Totes slide past a moving arm at up to 1.25 m/s. I need the cover between them, smooth enough not to catch a tote and closed enough to protect the motors and cable behind.

It is carried by an aluminium plate 696 mm long, 165 high and 5 thick. Datum: the plate's front face, mid-length, bottom edge. Seven posts with M3 threads end 25 mm in front of it, at (±315, 156), (±60, 156), (±246, 18) and (0, 18). The plate's top edge has M3 threads at ±306, in the middle of its thickness.

The tote's lane begins 28 mm in front of the plate. At both ends a pivoting finger turns about an axis at height 21; its hub has a radius of 13 mm and needs a free way out. Two 22 mm motors lie on that axis, with their centres 12 mm in front of the plate. Totes wear off any paint. Yearly need: 600.

Because totes rub along it, the cover is bare stainless 304, laser-cut and bent into a shallow tray.

The sheet is 2 mm thick because of the screws. An M3 countersink for a flush head is about 1.7 mm deep, so a 1.5 mm sheet couldn't hold it. On 25 mm posts the face then stands 27 mm in front of the plate, 1 mm clear of the lane.

All four edges are folded back, which stiffens a face 700 mm long and closes the space behind it. The top flange is 33.5 mm deep, lies on the plate's edge and takes the two screws there. The bottom flange stops 0.5 mm short of the plate's front face.

The end flanges start only 43 mm above the plate's bottom edge. Below that the ends are open, and the finger's hub, which reaches up to 34 mm, turns freely.

CAD program (FreeCAD, mm):

```python
"""Inner cover. Its face lies on z = 0; the end flanges and the bottom one reach back to the plate, and the top flange lies on its edge.

x runs along the plate from mid-length, y is the height, and z points back toward the plate. The plate's bottom edge lies at y = 143, its front face at z = 27.
"""

import math

import FreeCAD as App
import Part
from FreeCAD import Vector

BAY_Y = 293  # a wall behind the plate; it cancels out of the cover's shape
STANDOFF = 25
CLEAR = {2: 2.4, 3: 3.4, 4: 4.5, 5: 5.5, 6: 6.6, 8: 9}
RAIL_T = 17
FIXED_T, MIDDLE_T, INNER_T, COVER_T = 8, 10, 5, 2
FIXED_Y = BAY_Y - FIXED_T  # each plate's bay face
MIDDLE_Y = FIXED_Y - RAIL_T - MIDDLE_T
INNER_Y = MIDDLE_Y - RAIL_T - INNER_T
COVER_Y = INNER_Y - STANDOFF - COVER_T
INNER_L = 696
INNER_Z = (143, 308)
COVER_SCREWS = [(-315, 299), (-60, 299), (60, 299), (315, 299), (-246, 161), (0, 161), (246, 161)]  # sunk flush: the tote slides along the cover
COVER_TOP_SCREWS = [(x, INNER_Y + INNER_T / 2) for x in (-306, 306)]
COVER_Z, COVER_END_Z = INNER_Z[0] - COVER_T, 186


def folded(start, end, start_depth, end_depth, t, r, place):
    """Section of a sheet of thickness t from start to end, with a flange back at each and inside radius r at its bends; place(u, z) gives its points in space."""
    outer = r + t
    a, b = start + outer, end - outer  # bend centres

    def line(p, q):
        return Part.LineSegment(place(*p), place(*q)).toShape()

    def bend(p, centre, side, radius, q):
        s = radius * math.sqrt(0.5)
        return Part.Arc(place(*p), place(centre + side * s, outer - s), place(*q)).toShape()

    return Part.Face(Part.Wire([
        line((start, start_depth), (start, outer)),
        bend((start, outer), a, -1, outer, (a, 0)),
        line((a, 0), (b, 0)),
        bend((b, 0), b, 1, outer, (end, outer)),
        line((end, outer), (end, end_depth)),
        line((end, end_depth), (end - t, end_depth)),
        line((end - t, end_depth), (end - t, outer)),
        bend((end - t, outer), b, 1, r, (b, t)),
        line((b, t), (a, t)),
        bend((a, t), a, -1, r, (start + t, outer)),
        line((start + t, outer), (start + t, start_depth)),
        line((start + t, start_depth), (start, start_depth)),
    ]))


half, top, depth = INNER_L / 2 + COVER_T, INNER_Z[1] + COVER_T, STANDOFF + COVER_T - 0.5
length = half - 2 * COVER_T
long_flanges = folded(COVER_Z, top, depth, depth + INNER_T + 2, COVER_T, COVER_T, lambda y, z: Vector(-length, y, z)).extrude(Vector(2 * length, 0, 0))
end_flanges = folded(-half, half, depth, depth, COVER_T, COVER_T, lambda x, z: Vector(x, COVER_END_Z, z)).extrude(Vector(0, top - 2 * COVER_T - COVER_END_Z, 0))
cover = long_flanges.fuse(end_flanges).removeSplitter()

for x, y in COVER_TOP_SCREWS:
    cover = cover.cut(Part.makeCylinder(CLEAR[3] / 2, COVER_T + 2, Vector(x, top + 1, y - COVER_Y), Vector(0, -1, 0)))

hole_r, sink_r = CLEAR[3] / 2, 3.36
for x, z in COVER_SCREWS:
    cover = cover.cut(Part.makeCone(sink_r, hole_r, sink_r - hole_r, Vector(x, z, 0)))
    cover = cover.cut(Part.makeCylinder(hole_r, COVER_T + 1, Vector(x, z, 0)))

result = cover.removeSplitter()
Part.show(result)
```
